An optical encoder needs a housing that keeps dust off its glass disc, holds its main board and points its LED at the track. All heights are from the metal base below. The disc is 36 across and turns between 2.9 and 3.9; the main board, 57 across, lies at 10.5. Three M2.5 screws pass through board and base on radius 25.5 at 5, 125 and 245 degrees, and the base has 4.9 mm recesses there, 1.2 deep. Three more screws hold the base itself; their heads, 5 across and 2.1 high, stand on it on radius 24.8 at 95, 215 and 335 degrees. The 3 mm LED, with a 3.8 mm rim and 4.2 of its length below that, hangs from the board 15.5 left of the axis. A board connector, 2.1 x 8 and 4.4 deep, hangs down 22.5 left. The cover around it is 61 across inside, and the board reaches about 95 C. Make 20,000 a year.

Ring, columns and LED mount belong together, because the LED must stay over the track. One moulding does all three. PPS with 40 % glass keeps its shape at 95 C.

The ring is 58 across with a wall of 1.5 at the top, and its full height of 10.5 carries the board. Inside, it clears the heads of the base's own screws by 0.3. Three columns, 6 across, run into the wall and take the screw load straight down. Each has a 4.6 spigot, 1 long, which drops into the base's recess and places the ring within 0.15.

An arm 2.5 thick reaches in from the wall at the top. Its boss goes down to 6.0, so it stays 2.1 above the disc. The LED slips into a 3.3 hole, with its rim in a 4.1 recess 1.5 deep. Its tip then comes down to 4.8, which leaves 0.9 to the disc. A slot of 2.9 x 9.2 in the arm lets the connector through. The walls have 1 degree of draft, and the mould parts at the board's seat.

CAD program (build123d, mm):

```python
"""Encoder holder. Dust ring, board columns and the arm that carries the LED."""

from math import cos, radians, sin, tan
from build123d import *

MOULD_DRAFT = 1
THREADS = {2: (0.4, 1.6, 2.4), 2.5: (0.45, 2.05, 2.9), 3: (0.5, 2.5, 3.4), 4: (0.7, 3.3, 4.5), 5: (0.8, 4.2, 5.5)}
LEAD_SLOT_ANGLE = 80
SPACER_ANGLES = [LEAD_SLOT_ANGLE - 15 + 120 * k for k in range(3)]
MOUNT_ANGLES = [a - 60 for a in SPACER_ANGLES]
MOULDED_PLAY = 0.3  # on the diameter: the least where a moulding slips into or over another piece
ENCODER_D = 58
ENCODER_SCREW_R = 25.5
HOLDER_H = 10.5
HOLDER_WALL = 1.5
COLUMN_D = 6
COLUMN_SPIGOT = (4.6, 1)
TRACK_X = -15.5
PIN_STRIP_X = -22.5
LED_SEAT = 1.5
LED_BOSS_H = 4.5
BOTTOM = (Align.CENTER, Align.CENTER, Align.MIN)
TOP = (Align.CENTER, Align.CENTER, Align.MAX)


def polar(radius, angle):
    return radius * cos(radians(angle)), radius * sin(radians(angle))


def around(radius, angles):
    return [polar(radius, a) for a in angles]


def lean(depth, angle):
    return depth * tan(radians(angle))


def half_section(*points):
    """The (radius, z) outline of a round feature."""
    with BuildSketch(Plane.XZ) as section:
        Polygon(*points, align=None)
    return section.sketch


def pad(size, radius, at=(0, 0), plane=Plane.XY):
    with BuildSketch(plane) as outline:
        with Locations(at):
            RectangleRounded(size[0], size[1], radius)
    return outline.sketch


def facing_front(z):
    """A plane at height z whose normal points down, to the base."""
    return Plane((0, 0, z), x_dir=(1, 0, 0), z_dir=(0, 0, -1))


ENCODER_SCREWS = around(ENCODER_SCREW_R, MOUNT_ANGLES)


def column_outline(z, inset=0):
    """Round toward the axis; its flanks run into the ring."""
    with BuildSketch(Plane.XY.offset(z)) as outline:
        Circle(COLUMN_D / 2 - inset)
        Rectangle(2.7, COLUMN_D - 2 * inset, align=(Align.MIN, Align.CENTER))
    return outline.sketch


r, slope, arm_t = ENCODER_D / 2, lean(HOLDER_H, MOULD_DRAFT), 2.5
top = facing_front(HOLDER_H)
column = loft([column_outline(0, slope), column_outline(HOLDER_H)])
with BuildPart() as holder:
    revolve(half_section((r - HOLDER_WALL + slope, 0), (r - slope, 0), (r, HOLDER_H), (r - HOLDER_WALL, HOLDER_H)), Axis.Z)
    extrude(pad((15.8, 12), 2, (-20.2, 0), top), arm_t)
    with PolarLocations(ENCODER_SCREW_R, 3, MOUNT_ANGLES[0]):
        add(column)
    with Locations(ENCODER_SCREWS):
        Cylinder(COLUMN_SPIGOT[0] / 2, COLUMN_SPIGOT[1], align=TOP)
        with Locations((0, 0, -COLUMN_SPIGOT[1])):
            Cone(THREADS[2.5][2] / 2 - 0.05, THREADS[2.5][2] / 2 + 0.1, HOLDER_H + COLUMN_SPIGOT[1], align=BOTTOM, mode=Mode.SUBTRACT)
    with Locations((TRACK_X, 0, HOLDER_H)):
        Cone(2.9, 3, LED_BOSS_H, align=TOP)
        CounterBoreHole((3 + MOULDED_PLAY) / 2, (3.8 + MOULDED_PLAY) / 2, LED_SEAT, LED_BOSS_H)
    extrude(pad((2.9, 9.2), 0.5, (PIN_STRIP_X, 0), top), arm_t, mode=Mode.SUBTRACT)

result = holder.part
```
